Please design our disposable PCR strip: eight 0.2 mL tubes in a row, each with an attached flat cap, all as a single part. We need 5,000,000 a year, at about 6 cents each.

Measure from the first tube's axis. Wells lie at 0, 9, 18 and so on to 63 mm, with further rows 9 mm to either side that hold the same strips, shut. Each well is a 17° included cone. Its mouth is 5.6 mm (10 mm deep) to 6.4 mm (13 mm deep), and the tube must bear on its side. Tip to rim is 20.5 to 21.5 mm.

A flat heated lid presses on the shut caps, and light passes through a 2.5 mm circle in each. Vapour reaches 1 bar. A thumb shuts each cap with 15 N at most, clear of its neighbours. The strip is autoclaved once, open, at 121 °C. Heat must reach the liquid fast.

Tubes, hinges and caps in a single part at 6 cents mean one injection shot. Clear medical PP folds as a hinge, passes light and bears 121 °C.

- **Cone:** 17°, placed so that, run on, it would be 6.0 mm across at 11 mm up; the tip then stays at least 0.35 mm off the well's floor. The wall is 0.25 to 0.28 mm for heat, and 0.5 mm at the tip for the gate.
- **Straps:** slanted 56° to the row. Swing planes then lie 7.46 mm apart, and a 7.0 mm cap clears the next 7.3 mm rim by 0.31 mm. Shut tabs fall between the next row's wells.
- **Hinge:** a 0.25 mm web, 2.7 mm long, at the rim's underside. It folds to an open loop at 17% strain, with slack that lets the plug centre itself.
- **Seal:** a 5.51 mm bead in a 5.40 mm bore, behind a 5.30 mm ring that resists the vapour's 2.3 N.
- **Window:** 3.0 mm across, 0.4 mm thick.

Cap force and sealing are still to be tested.

The model, in FreeCAD:

```python
"""Strip, caps open. The origin is midway along the row, level with the tips, and the row runs 56° clockwise from +X.

The first tube's axis, from which the brief measures, stands at X -17.61, Y 26.11.
"""

import FreeCAD as App
import Part
from FreeCAD import Vector
from math import acos, cos, degrees, radians, sin, sqrt, tan

tubes = 8
pitch = 9
bridge_w = 1.3
bridge_t = 0.45
height = 20.8
barrel_d = 6.0
draft = 0.6  # of barrel and plug, inside and out
cone_h = 10.3  # to where cone and barrel would meet
cone_angle = 17  # included
shoulder_blend = 20
tip_r = 1.2  # round a small flat for the gate
wall = 0.25  # of the cone
tip_t = 0.5  # thicker, where the gate tears off
rim_d = 7.3
rim_t = 0.7
mouth_d = 6.2
lead_in = 0.6
throat_d = 5.55  # foot of the lead-in, just clear of the bead
bore_d = 5.4  # where the cap's bead seats
ring_h = 0.05  # retaining ring: a long, easy ramp going in, a steep catch coming out
ring_lift = 0.1  # its crest over the bead's, so that the catch holds the cap down on the rim
catch_angle = 45  # of the ring's underside and the bead's back
edge_r = 0.2
root_r = 0.15
slant = 56  # to the row
reach = 12  # tube axis to plug axis
strap_w = 2.1
strap_t = 0.45
web_t = 0.25  # living hinge
web_l = 2.7  # shut, a half loop of 2.3, and slack that lets the plug shift 0.4 into the mouth
ramp_l = 0.6
cap_d = 7.0
cap_t = 1.0
tab_reach = 5.8
tab_angle = 50  # between its flanks
tab_r = 0.6  # at the corners of its blunt end
window_d = 3.0
window_sink = 0.1  # under the cap's top, out of the way of scratches
window_t = 0.4
plug_h = 2.4
plug_d = 5.3  # at its root
plug_root_r = 0.3
skirt_t = 0.25  # under the bead
lip_bore = 4.9  # flared behind the bead, which keeps it supple
nose_h = 0.25  # from the lip to the bead's crest
nose_angle = 25
lip_r = 0.1  # of lip, crest and mouth
squeeze = 0.11  # of the bead in the bore, on the diameter
taper = tan(radians(draft))
catch = tan(radians(catch_angle))
deck = height - rim_t  # underside of rims, bridges, straps and caps
cap_face = deck + cap_t  # lands on the rim
plug_top = cap_face + plug_h
bead_d = bore_d + squeeze
bead_z = plug_top - nose_h
seat = height - plug_h + nose_h  # level of the bead in a closed tube
ring_z = seat + ring_lift
hinge = reach / 2
up = Vector(0, 0, 1)
row = App.Rotation(up, -slant).multVec(Vector(1, 0, 0))  # in the piece, the straps run along +X
places = [row * (pitch * (i - (tubes - 1) / 2)) for i in range(tubes)]


def bore(z, proud=0):
    """Radius and level of a point on the tube's drafted bore."""
    return bore_d / 2 + (z - seat) * taper - proud, z


def tangent_arc(start, end, tangent):
    """Arc that leaves start along the unit vector tangent."""
    chord = end - start
    way = tangent * chord.Length + chord
    return Part.Arc(start, start + way * (chord.dot(chord) / 2 / way.dot(chord)), end)


def turn(corners, rounds, arcs):
    """Solid of revolution. Its section runs through the corners, with radii from rounds, and back along the arcs."""
    points = [Vector(x, 0, z) for x, z in corners]
    edges = [arc.toShape() for arc in arcs]
    last = points[0]
    for i in range(1, len(points) - 1):
        corner = points[i]
        radius = rounds.get(corners[i])
        if radius:
            back = (points[i - 1] - corner).normalize()
            onward = (points[i + 1] - corner).normalize()
            half = back.getAngle(onward) / 2
            first = corner + back * (radius / tan(half))
            middle = corner + (back + onward).normalize() * (radius / sin(half) - radius)
            end = corner + onward * (radius / tan(half))
            edges.append(Part.LineSegment(last, first).toShape())
            edges.append(Part.Arc(first, middle, end).toShape())
            last = end
        else:
            edges.append(Part.LineSegment(last, corner).toShape())
            last = corner
    edges.append(Part.LineSegment(last, points[-1]).toShape())
    return Part.Face(Part.Wire(edges)).revolve(Vector(0, 0, 0), up, 360)


def tube():
    """Blunt round tip, cone, barrel and rim; inside, a lead-in, the retaining ring and the bore that the cap seals in."""
    half = radians(cone_angle / 2)
    shoulder = (barrel_d / 2 - (deck - cone_h) * taper, cone_h)
    tip = (shoulder[0] - cone_h * tan(half), 0)
    well = (tip[0] + tip_t * tan(half) - wall / cos(half), tip_t)

    crest = bore(ring_z, ring_h)
    start = Vector(crest[0], 0, crest[1])
    tangent = Vector(taper, 0, 1).normalize()
    throat = Vector(throat_d / 2, 0, height - lead_in)
    circle = tangent_arc(start, throat, tangent).toShape().Curve

    # round between the ramp and the lead-in
    lead = (Vector(mouth_d / 2, 0, height) - throat).normalize()
    inward = Vector(lead.z, 0, -lead.x)  # into the wall
    offset = throat + inward * root_r - circle.Center
    along = offset.dot(lead)
    slide = -along - sqrt(along ** 2 - offset.dot(offset) + (circle.Radius - root_r) ** 2)
    centre = throat + inward * root_r + lead * slide
    outward = (centre - circle.Center).normalize()
    foot = centre - inward * root_r
    ramp_end = centre + outward * root_r
    throat_round = Part.Arc(foot, centre + (outward - inward).normalize() * root_r, ramp_end)
    ramp = tangent_arc(start, ramp_end, tangent)

    corners = [crest, bore(ring_z - ring_h / catch), bore(cone_h), well, (0, tip_t), (0, 0), tip, shoulder,
               (barrel_d / 2, deck), (rim_d / 2, deck), (rim_d / 2, height), (mouth_d / 2, height), (foot.x, foot.z)]
    rounds = {tip: tip_r, well: tip_r, shoulder: shoulder_blend, bore(cone_h): shoulder_blend,
              (barrel_d / 2, deck): root_r, (mouth_d / 2, height): lip_r,
              (rim_d / 2, deck): edge_r, (rim_d / 2, height): edge_r}
    return turn(corners, rounds, [throat_round, ramp])


def strap():
    """From the rim to the cap, with the hinge's web halfway; round ramps run into the web without a notch."""
    y = -strap_w / 2
    web_end = Vector(hinge - web_l / 2, y, deck + web_t)
    ramp_end = Vector(hinge - web_l / 2 - ramp_l, y, deck + strap_t)
    ramp = tangent_arc(web_end, ramp_end, Vector(-1, 0, 0))
    lines = Part.makePolygon([ramp_end, Vector(barrel_d / 2, y, deck + strap_t), Vector(barrel_d / 2, y, deck),
                              Vector(hinge, y, deck), Vector(hinge, y, deck + web_t), web_end])
    half = Part.Face(Part.Wire([ramp.toShape()] + lines.Edges)).extrude(Vector(0, strap_w, 0))
    return half.fuse(half.mirror(Vector(hinge, 0, 0), Vector(1, 0, 0))).removeSplitter()


def plate():
    """The cap's flat lid round the plug. Its thumb tab, along +X, tapers to a broad, gently arched end."""
    flank = 90 - tab_angle / 2  # direction square to the tab's flank
    corner = flank - degrees(acos((cap_d / 2 - tab_r) / (tab_reach - tab_r)))  # direction of the corner's centre
    x = (tab_reach - tab_r) * cos(radians(corner))
    y = (tab_reach - tab_r) * sin(radians(corner))
    back = Part.makeCircle(cap_d / 2, Vector(0, 0, deck), up, flank, 360 - flank)
    right = Part.makeCircle(tab_r, Vector(x, -y, deck), up, -flank, -corner)
    end = Part.makeCircle(tab_reach, Vector(0, 0, deck), up, -corner, corner)
    left = Part.makeCircle(tab_r, Vector(x, y, deck), up, corner, flank)
    outline = Part.Wire([back, Part.makeLine(back.Vertexes[-1].Point, right.Vertexes[0].Point), right, end, left,
                         Part.makeLine(left.Vertexes[-1].Point, back.Vertexes[0].Point)])
    lid = Part.Face(outline).extrude(Vector(0, 0, cap_t))
    lid = lid.makeFillet(edge_r, [e for e in lid.Edges if e.BoundBox.ZLength < cap_t / 2])
    return lid.cut(Part.makeCylinder(plug_d / 2, cap_t, Vector(0, 0, deck)))


def plug():
    """Hollow skirt, pointing up: a tapered nose, the sealing bead and its steep back. The window is sunk in its floor."""
    sunk = deck + window_sink
    floor = sunk + window_t
    neck_r = plug_d / 2 - (bead_z - cap_face) * taper
    floor_r = neck_r - skirt_t - (bead_z - floor) * taper
    back, crest, nose = [Vector(bead_d / 2 - lip_r + lip_r * cos(a), 0, bead_z + lip_r * sin(a))
                         for a in (radians(-catch_angle), radians((nose_angle - catch_angle) / 2), radians(nose_angle))]
    neck_z = back.z - (back.x - neck_r) / catch
    lip = (nose.x - (plug_top - nose.z) * tan(radians(nose_angle)), plug_top)
    corners = [(nose.x, nose.z), lip, (lip_bore / 2, plug_top),
               (neck_r - skirt_t, neck_z), (floor_r, floor), (0, floor), (0, sunk), (window_d / 2, sunk),
               (window_d / 2 + window_sink, deck), (mouth_d / 2, deck), (mouth_d / 2, cap_face),
               (plug_d / 2, cap_face), (neck_r, neck_z), (back.x, back.z)]
    rounds = {lip: lip_r, (lip_bore / 2, plug_top): lip_r,
              (plug_d / 2, cap_face): plug_root_r, (floor_r, floor): root_r}
    return turn(corners, rounds, [Part.Arc(back, crest, nose)])


cap_place = Vector(reach, 0, 0)
capped_tube = tube().multiFuse([strap(), plate().translated(cap_place), plug().translated(cap_place)]).removeSplitter()
bridge_l = pitch - barrel_d
bridge = Part.makeBox(bridge_l, bridge_w, bridge_t, Vector(-bridge_l / 2, -bridge_w / 2, deck))
bridge = bridge.rotated(Vector(0, 0, 0), up, -slant)
pieces = [capped_tube.translated(p) for p in places]
pieces += [bridge.translated(p + row * (pitch / 2)) for p in places[:-1]]
strip = pieces[0].multiFuse(pieces[1:]).removeSplitter()

result = strip
Part.show(result)
```
